Customers change the grinding spindle of this head on site. It is a cartridge that slides into a carrier from the front, and your part draws it home and lets it go.

Zero is the carrier's front face. Behind it the carrier is threaded M60 x 1.5 for 11 mm, and a 65 mm collar begins at 14 mm. Ahead of it stands the cartridge's lip, 56 mm in diameter and 3 mm thick; beyond the lip the cartridge is 49.97 mm.

The operator first turns the part by hand, with oily fingers, then with a pin spanner. The spanner's jaw is curved to a 35 mm radius, and its 5 mm pin stands 3 mm inward. I estimate 30 N m of tightening. With friction of 0.15 the lever is 9.3 mm, so it pulls with 30,000 / 9.3 = 3.2 kN.

The head orbits at up to 150 rpm in abrasive dust. Make 100 a year.

The pull must land on the cartridge's lip and nowhere else. An inward flange, 5 mm thick with a 50.4 mm bore, passes over the cartridge and covers the lip from 50.4 to 56 mm. That is 468 mm², so 3.2 kN presses with 7 MPa. The rear end stops 0.5 mm short of the carrier's collar, so the ring cannot tighten on that instead.

An undercut, 4 mm long, lets the threading tool run out behind the flange. About 10 mm of thread is engaged.

The spanner's jaw sets the outside at 70 mm. A 15 mm band of it is diamond knurled for oily fingers. Four 6 mm holes a quarter turn apart let the spanner take a fresh hold. They are 3.5 mm deep: the pin does not bottom, and 1.5 mm of steel stays between hole and thread, which keeps grit out.

The ring is turned from 42CrMo4, threaded, knurled, drilled and blackened. Both ends taper off.

CAD program (OpenSCAD, mm):

```openscad
// Clamp ring. Its full diameter is diamond knurled.
// Z runs rearward; the carrier's front face, the brief's zero, is at z = 82.

$fn = 192;
eps = 0.01;

SEAT_D = 50;
LIP_Z = 79;
CLAMP_THREAD = 60;
COLLAR_Z = 96;
CLAMP_D = 70;
CLAMP_Z = 74;
CLAMP_END = COLLAR_Z - 0.5;
KNURL_Z = [77, 92];

// Outlines are [diameter, z]
CLAMP = [[CLAMP_D - 4, CLAMP_Z], [CLAMP_D, KNURL_Z[0]], [CLAMP_D, KNURL_Z[1]], [CLAMP_D - 3, CLAMP_END]];
CLAMP_BORE = [[CLAMP_THREAD, CLAMP_END], [CLAMP_THREAD, LIP_Z], [SEAT_D + 0.4, LIP_Z], [SEAT_D + 0.4, CLAMP_Z]];

CLAMP_UNDERCUT_D = CLAMP_THREAD + 0.4;
CLAMP_UNDERCUT_Z = [LIP_Z, LIP_Z + 4];
CLAMP_HOLE_D = 6;
CLAMP_HOLE_DEPTH = 3.5;
CLAMP_HOLE_Z = 85;


module section() {
    difference() {
        polygon([for (c = concat(CLAMP, CLAMP_BORE)) [c[0] / 2, c[1]]]);
        translate([0, CLAMP_UNDERCUT_Z[0]])
            square([CLAMP_UNDERCUT_D / 2, CLAMP_UNDERCUT_Z[1] - CLAMP_UNDERCUT_Z[0]]);
    }
}

// Flat-bottomed holes, drilled inwards from the rim
module clamp_holes() {
    for (a = [0:90:270])
        rotate([0, 0, a])
            translate([CLAMP_D / 2 - CLAMP_HOLE_DEPTH, 0, CLAMP_HOLE_Z])
                rotate([0, 90, 0])
                    cylinder(d = CLAMP_HOLE_D, h = CLAMP_HOLE_DEPTH + eps);
}


difference() {
    rotate_extrude() section();
    clamp_holes();
}
```
